- Closes one end of a slit-tube air cylinder and brings air to its chamber. 1,500 a year.
- Datum: barrel's lower left corner on its end face, seen from outside; x right, z up.
- Barrel: bore 16.2 at (16.5, 16.5); M4 threads 12 deep at (7.5, 23.5), (25.5, 23.5), (16.5, 5); 5 mm air passage at (38.5, 6.5).
- Inner band, 7 x 0.2, underside 7.3 above the bore's axis, runs 11.3 past the face. A loose plate 8.5 x 4 x 2.5 clamps it.
- Outer band at z 34, under a plate 16 x 11 x 2.5 with an M3 screw 6.5 from the face.
- On the bore's axis: a 6.06 mm tube, 7 mm deep, and round it a bumper with a peg, 1.8 x 2.5 long, at (19, 12.3).
- From above: M5 x 0.5 throttle needle, 2 mm seat; a pressed ring, 8.57 x 1.8, keeps it in.
- Outside: M7 ports; two M5 screws 19 apart at bore height; M12 x 1 shock absorber at (37.5, 44.5).
- A cover starts at x 50.3.
- Air 8 bar, peaks of 30.

At 30 bar the bore's 206 mm² pushes with 620 N, on average about 210 N for each M4 screw, so 6063 is ample for the air. The shock absorber loads the screws more. It pushes outside all three, so the cap tips on its lower edge, and the screw at (25.5, 23.5) is pulled with 51 / 27 = 1.9 times that push. At 1 kN this makes 1.9 kN, with the air 2.1 kN, about half the 4 kN to which an M4 screw of class 8.8 is usually tightened; the ear bends with only some 5 MPa. The brief gives no force for the absorber: one that pushes harder than 1 kN needs this sum again. The outline, with its ear for the shock absorber, is constant over 25 mm. I saw slices from an extruded bar and mill and drill the rest, then anodise.

A 5.5 mm spigot, 0.1 mm clear of the bore all round, carries an O-ring in a groove 1.1 deep. Its top is flat to suit the band. Behind it, a 12 mm pocket takes the band's tail. The floor is relieved by 0.1 mm for the first 8 mm, so the band finds the bore's roof wherever the cap sits in its play.

Air from the barrel's passage meets a riser drilled from below and shut by a pressed 4 mm ball. A 4 mm cross gallery joins the riser to a 5 mm gallery behind the tube. Ports on the left, right and end face open into these galleries. A separate 2 mm bypass leads trapped air to the needle.

CAD program (CadQuery, mm):

```python
"""Front cap."""

import math
import cadquery as cq

BORE_X, BORE_Z = 16.5, 16.5
BORE_D = 16.2  # with the inner band's flat, the area of a round 16
PITCH = {3: 0.5, 3.5: 0.6, 4: 0.7, 5: 0.8, 7: 1, 12: 1}
CLEAR = {3: 3.4, 3.5: 3.9, 4: 4.5}
DRILL_POINT = 118
LEAD_IN = 0.3  # chamfer at the mouth of a seat
BORE_FLAT = 7.3  # underside of the seated inner band, above the bore's axis
OUTER_Z = 34
BARREL_H = 34.5
SHOULDER_X, SHOULDER_Z = 7, 28
PASSAGE_X = 38.5
PASSAGE_Z = 6.5
CAP_SCREWS = [(BORE_X - 9, BORE_Z + 7), (BORE_X + 9, BORE_Z + 7), (BORE_X, BORE_Z - 11.5)]
CAP_W, CAP_L = 50, 25
EAR_X, EAR_Z, EAR_R, EAR_FOOT_Z, EAR_FILLET, EAR_TANGENT = 37.5, 44.5, 8, 27, 2.5, 26
SHOCK_THREAD = 12  # M12 x 1 shock absorber
CAP_CBORE_D, CAP_CBORE_DEPTH = 8, 4.5
MOUNT_PITCH, MOUNT_THREAD_DEPTH = 19, 7.5
SPIGOT_L, SPIGOT_PLAY, SPIGOT_LEAD = 5.5, 0.1, 0.4
CORD_GROOVE_DEPTH = 1.2
CORD_GROOVE_W = 2
CORD_GROOVE_Y = 1.8
PASSAGE_SEAT_D = 9
TAIL_POCKET_W, TAIL_POCKET_H, TAIL_POCKET_DEPTH = 11.4, 4, 12
PORT_THREAD = 7
PORT_DEPTH = 7
PORT_Y, LEFT_PORT_Z = -8, 13.5
END_PORT_X, END_PORT_Z, END_SPOT_D, END_SPOT_DEPTH = 41, 20, 13.5, 3
SIDE_SPOT_D, SIDE_SPOT_DEPTH = 11, 2.5
GALLERY_D = 4
CENTRE_D = 5
BALL_D = 4
BALL_PRESS = 0.05
SPIGOT_FACE = cq.Vector(BORE_X, SPIGOT_L, BORE_Z)
BYPASS_D, BYPASS_OFFSET, BYPASS_DEPTH = 2, cq.Vector(-2.5, 0, 4.2), 19.8
CLAMP_W = 16
CLAMP_L = 11
CLAMP_Y = -6.5
CLAMP_PLAY, CLAMP_SEAT_R = 0.25, 1.5
LOCK_L = 4
TAIL_FREE = TAIL_POCKET_DEPTH - LOCK_L  # the band runs free from lock to barrel, and finds the bore's roof wherever the cap sits in its play
SET_SCREW_X = BORE_X + 2
SET_SCREW_Y = LOCK_L / 2 - TAIL_POCKET_DEPTH
TUBE_D = 6
TUBE_SEAT = 7
PEG_L = 2.5
NEEDLE_X, NEEDLE_Y, NEEDLE_SPOT_D = 14.5, -16, 8.5
NEEDLE_THREAD = 5
NEEDLE_PITCH = 0.5
NEEDLE_BORE_D, NEEDLE_BORE_Z, NEEDLE_THREAD_Z, SEAT_Z, SEAT_D = 6, 27.5, 21, 20, 2
RETAINER_SEAT = 2.3
RETAINER_Z = BARREL_H - RETAINER_SEAT
X, Y, Z = cq.Vector(1, 0, 0), cq.Vector(0, 1, 0), cq.Vector(0, 0, 1)


def holes(mouths, along, d, depth, flat=False, thread=0, thread_depth=0, sink=0):
    """The solids to cut away for a group of equal holes."""
    r = d / 2
    mouth = thread / 2 or r
    point = 0 if flat else r / math.tan(math.radians(DRILL_POINT / 2))
    side = [(sink / 2, 0), (mouth, sink / 2 - mouth)] if sink else [(mouth, 0)]
    side += [(mouth, thread_depth), (r, thread_depth)] if thread else []
    section = [(0, 0), *side, (r, depth), (0, depth + point)]
    tool = cq.Workplane("XZ").polyline(section).close().revolve(360, (0, 0, 0), (0, 1, 0)).val()
    return [tool.moved(cq.Plane(at, normal=along).location) for at in mouths]


def tapped(mouths, along, thread, thread_depth, depth=None, pitch=None, sink=0):
    pitch = pitch or PITCH[thread]
    return holes(mouths, along, thread - pitch, depth or thread_depth + 2 * pitch, False, thread, thread_depth, sink)


def drill(body, groups):
    """Cuts groups of holes into body."""
    for tools in groups.values():
        for tool in tools:
            body = body.cut(cq.Workplane(obj=tool))
    return body


def bore_plug(inset, y, length):
    """The bore as the inner band closes it, a circle with a flat on top, made smaller by inset."""
    r, flat = BORE_D / 2 - inset, BORE_FLAT - inset
    half = math.sqrt(r**2 - flat**2)
    return (
        cq.Workplane("XZ", origin=(BORE_X, y, BORE_Z))
        .moveTo(half, flat)
        .threePointArc((0, -r), (-half, flat))
        .close()
        .extrude(-length)
    )


def cap_body():
    ear_left = EAR_X - EAR_R
    tangent = math.radians(EAR_TANGENT)
    ear_right = (EAR_X + EAR_R * math.cos(tangent), EAR_Z + EAR_R * math.sin(tangent))
    body = (
        cq.Workplane("XZ")
        .moveTo(ear_left, EAR_Z)
        .threePointArc((EAR_X, EAR_Z + EAR_R), ear_right)
        .tangentArcPoint((CAP_W, EAR_FOOT_Z), relative=False)
        .lineTo(CAP_W, 0)
        .lineTo(0, 0)
        .lineTo(0, SHOULDER_Z)
        .lineTo(SHOULDER_X, BARREL_H)
        .lineTo(ear_left, BARREL_H)
        .close()
        .extrude(CAP_L)
    )
    for x, z, r in [(ear_left, BARREL_H, EAR_FILLET), (SHOULDER_X, BARREL_H, 2), (0, SHOULDER_Z, 4), (0, 0, 1), (CAP_W, 0, 1)]:
        body = body.edges(cq.selectors.NearestToPointSelector((x, -CAP_L / 2, z))).fillet(r)
    return body


NEEDLE_MOUTH = [(NEEDLE_X, NEEDLE_Y, BARREL_H)]
END_PORT_MOUTH = [(END_PORT_X, END_SPOT_DEPTH - CAP_L, END_PORT_Z)]
END_PORT_REACH = CAP_L + PORT_Y + 2.5  # from the outer face into the riser
LEFT_PORT_MOUTH = [(0, PORT_Y, LEFT_PORT_Z)]
CAP_HOLES = {
    "screw holes": holes([(x, -CAP_L, z) for x, z in CAP_SCREWS], Y, CLEAR[4], CAP_L + 0.5),
    "screw counterbores": holes([(x, -CAP_L, z) for x, z in CAP_SCREWS], Y, CAP_CBORE_D, CAP_CBORE_DEPTH, flat=True),
    "mounting holes": tapped([(BORE_X + s * MOUNT_PITCH / 2, -CAP_L, BORE_Z) for s in (-1, 1)], Y, 5, MOUNT_THREAD_DEPTH),
    "shock absorber hole": tapped([(EAR_X, -CAP_L, EAR_Z)], Y, SHOCK_THREAD, CAP_L + 2, CAP_L + 3.5, sink=SHOCK_THREAD + 2 * LEAD_IN),
    "left port": tapped(LEFT_PORT_MOUTH, X, PORT_THREAD, PORT_DEPTH),
    "centre gallery": holes([SPIGOT_FACE], -Y, CENTRE_D, SPIGOT_L - NEEDLE_Y + 1.5),
    "tube seat": holes([SPIGOT_FACE], -Y, TUBE_D, TUBE_SEAT, flat=True, sink=TUBE_D + 2 * LEAD_IN),
    "bypass": holes([SPIGOT_FACE + BYPASS_OFFSET], -Y, BYPASS_D, BYPASS_DEPTH),
    "peg hole": holes([SPIGOT_FACE - BYPASS_OFFSET], -Y, BYPASS_D, PEG_L + 0.5),
    "O-ring seat": holes([(PASSAGE_X, 0, PASSAGE_Z)], -Y, PASSAGE_SEAT_D, CORD_GROOVE_DEPTH, flat=True),
    "needle spotface": holes(NEEDLE_MOUTH, -Z, NEEDLE_SPOT_D, RETAINER_SEAT, flat=True),
    "needle thread": holes(NEEDLE_MOUTH, -Z, NEEDLE_THREAD - NEEDLE_PITCH, BARREL_H - SEAT_Z, True, NEEDLE_THREAD, BARREL_H - NEEDLE_THREAD_Z),
    "needle bore": holes([(NEEDLE_X, NEEDLE_Y, RETAINER_Z)], -Z, NEEDLE_BORE_D, RETAINER_Z - NEEDLE_BORE_Z, flat=True, sink=NEEDLE_BORE_D + 2 * LEAD_IN),
    "needle seat": holes([(NEEDLE_X, NEEDLE_Y, SEAT_Z)], -Z, SEAT_D, SEAT_Z - BORE_Z),
    "band screws": tapped([(SET_SCREW_X, SET_SCREW_Y, OUTER_Z), (BORE_X, CLAMP_Y, OUTER_Z)], -Z, 3, 8.3),
}
PASSAGE_HOLES = {  # from the barrel's passage up to the end port
    "passage": holes([(PASSAGE_X, 0, PASSAGE_Z)], -Y, GALLERY_D, 1 - PORT_Y),
    "riser": holes([(PASSAGE_X, PORT_Y, 0)], Z, BALL_D - BALL_PRESS, END_PORT_Z, sink=BALL_D + 2 * LEAD_IN),  # shut by a pressed ball
}
FRONT_CAP_HOLES = {  # all three ports and the barrel's passage lead to the front chamber
    **CAP_HOLES,
    "end port spotface": holes([(END_PORT_X, -CAP_L, END_PORT_Z)], Y, END_SPOT_D, END_SPOT_DEPTH, flat=True),
    "end port": tapped(END_PORT_MOUTH, Y, PORT_THREAD, PORT_DEPTH, END_PORT_REACH - END_SPOT_DEPTH),
    "right port spotface": holes([(CAP_W, PORT_Y, PASSAGE_Z)], -X, SIDE_SPOT_D, SIDE_SPOT_DEPTH, flat=True),
    "right port": tapped([(CAP_W - SIDE_SPOT_DEPTH, PORT_Y, PASSAGE_Z)], -X, PORT_THREAD, PORT_DEPTH),
    "cross gallery": holes(LEFT_PORT_MOUTH, X, GALLERY_D, PASSAGE_X),
    **PASSAGE_HOLES,
}
TAIL_POCKET_Z = BORE_Z + BORE_FLAT + TAIL_POCKET_H / 2
CLAMP_SEAT_W, CLAMP_SEAT_L = CLAMP_W + 2 * CLAMP_PLAY, CLAMP_L / 2 - CLAMP_Y + CLAMP_PLAY

spigot = bore_plug(SPIGOT_PLAY, 0, SPIGOT_L).faces(">Y").edges().chamfer(SPIGOT_LEAD)
groove = bore_plug(0, CORD_GROOVE_Y, CORD_GROOVE_W).cut(bore_plug(CORD_GROOVE_DEPTH, CORD_GROOVE_Y, CORD_GROOVE_W))
cap = cap_body().union(spigot).cut(groove)
for relief, depth in ((0, TAIL_POCKET_DEPTH), (SPIGOT_PLAY, TAIL_FREE)):  # pocket for the inner band's tail, relieved up to the lock's land
    pocket = (
        cq.Workplane("XZ", origin=(BORE_X, 0, TAIL_POCKET_Z - relief))
        .slot2D(TAIL_POCKET_W, TAIL_POCKET_H)
        .extrude(depth)
    )
    cap = cap.cut(pocket)
clamp_seat = (  # seat of the band clamp
    cq.Workplane("XY", origin=(BORE_X, 0, OUTER_Z))
    .rect(CLAMP_SEAT_W, 2 * CLAMP_SEAT_L)
    .extrude(BARREL_H - OUTER_Z)
    .edges("|Z")
    .fillet(CLAMP_SEAT_R)
)
cap = cap.cut(clamp_seat)

result = drill(cap, FRONT_CAP_HOLES)
```
